Under a DNA gel, 196 blue LEDs must look like one even surface. We need the cap that spreads their light and closes the box round them against buffer; 3,000 a year.

Millimetres; x from the middle, y back from the supply's front, z from the bench.
- Base: top at z 5, glued. Its locating rib, 2.5 high, has its outer faces at x ±57.65 and y -136.85, and in the rear part at x ±51.85 and y 5.75. At x -7 a sill, 9.7 wide and from y 5.55 to 7.9, rises to z 9, the lower edge of the lead hole.
- LEDs: pitch 8.2 x 8.8, on a board with its top at z 6.6.
- Blue filter: 114 x 122 x 1, glued under the cap, centred on y -75.5.
- The gel tank slides over the cap from the front. Its tunnel is 120.2 wide at its ceiling, z 19, and widens downward by 1 degree a side.
- Supply wall: y 9.15, with a lead hole 10 x 6 at x -7, z 12. A foam gasket 2 thick seals the gap.

The cap has to scatter light, survive a tank sliding over it and seal on five sides. One moulding in opal polycarbonate does that, with 2 mm walls.

Its top is at z 18.5, 0.5 mm below the tunnel's ceiling. That puts the filter's underside 8.9 mm above the board, about one LED pitch, so neighbouring spots overlap before they reach the opal layer.

The main part is 119.6 mm wide at the rim. Its sides lean in by 1 degree, as the tunnel's do, so the play stays at about 0.5 mm a side from top to bottom and the cap guides the tank. The same draft frees it from the mould.

A rear neck reaches y 7.9 and squeezes the foam to about 1.4 mm, some 30%. The opening for the lead, 10 mm wide, runs down to the rim, so it forms along the pull without a side core. The base's sill fills it again below the lead, with 0.15 mm a side for the glue.

The model, in build123d:

```python
"""Diffuser."""

import math
from build123d import *

DRAFT = 1
BOTTOM_Z = 5
WIRE_HOLE_X, WIRE_HOLE_Z, WIRE_HOLE = -7, 12, (10, 6)  # to the light board
LIGHT_X, LIGHT_Y, LIGHT_Z, NECK_X, NECK_Y, LIGHT_WALL = 59.8, (-139, -7.5), 18.5, 54, 7.9, 2
GEL_Y = -75.5


def lean(height, draft=DRAFT):
    return abs(height) * math.tan(math.radians(draft))


def span(half, about=0):
    return about - half, about + half


def inset(pair, by):
    return pair[0] + by, pair[1] - by


def outline(xs, ys, r=0):
    """A rectangle with one corner radius, or with (front, rear) radii."""
    with BuildSketch() as sketch:
        with Locations((sum(xs) / 2, sum(ys) / 2)):
            Rectangle(abs(xs[1] - xs[0]), ys[1] - ys[0])
        for end, radius in zip((0, -1), r if isinstance(r, tuple) else (r, r)):
            if radius:
                fillet(sketch.vertices().group_by(Axis.Y)[end], radius)
    return sketch.sketch


def block(xs, ys, zs, r=0, draft=DRAFT, edge=0):
    """An outline at zs[0], extruded to zs[1]: it narrows by the draft (widens, if negative), and its far edge is rounded."""
    if draft < 0:
        out = lean(zs[1] - zs[0], -draft)
        return block(inset(xs, -out), inset(ys, -out), zs[::-1], r and r + out, -draft)
    with BuildPart() as prism:
        extrude(outline(xs, ys, r), amount=abs(zs[1] - zs[0]), taper=draft)
        if edge:
            fillet(prism.edges().group_by(Axis.Z)[-1], edge)
        if zs[1] < zs[0]:
            mirror(about=Plane.XY, mode=Mode.REPLACE)
    return Pos(0, 0, zs[0]) * prism.part


def diffuser_form(by=0, top=None, draft=DRAFT):
    """The diffuser's outside, or with by = LIGHT_WALL the room in it."""
    zs, r = (BOTTOM_Z, top or LIGHT_Z - by), max(3 - by, 0.5)
    return block(span(LIGHT_X - by), inset(LIGHT_Y, by), zs, r, draft) + block(span(NECK_X - by), (GEL_Y, NECK_Y - by), zs, r, draft)


with BuildPart() as cap:
    add(diffuser_form())
    add(diffuser_form(LIGHT_WALL), mode=Mode.SUBTRACT)
    add(block(span(WIRE_HOLE[0] / 2, WIRE_HOLE_X), span(2 * LIGHT_WALL, NECK_Y), (BOTTOM_Z, WIRE_HOLE_Z + WIRE_HOLE[1] / 2)), mode=Mode.SUBTRACT)

result = cap.part
```
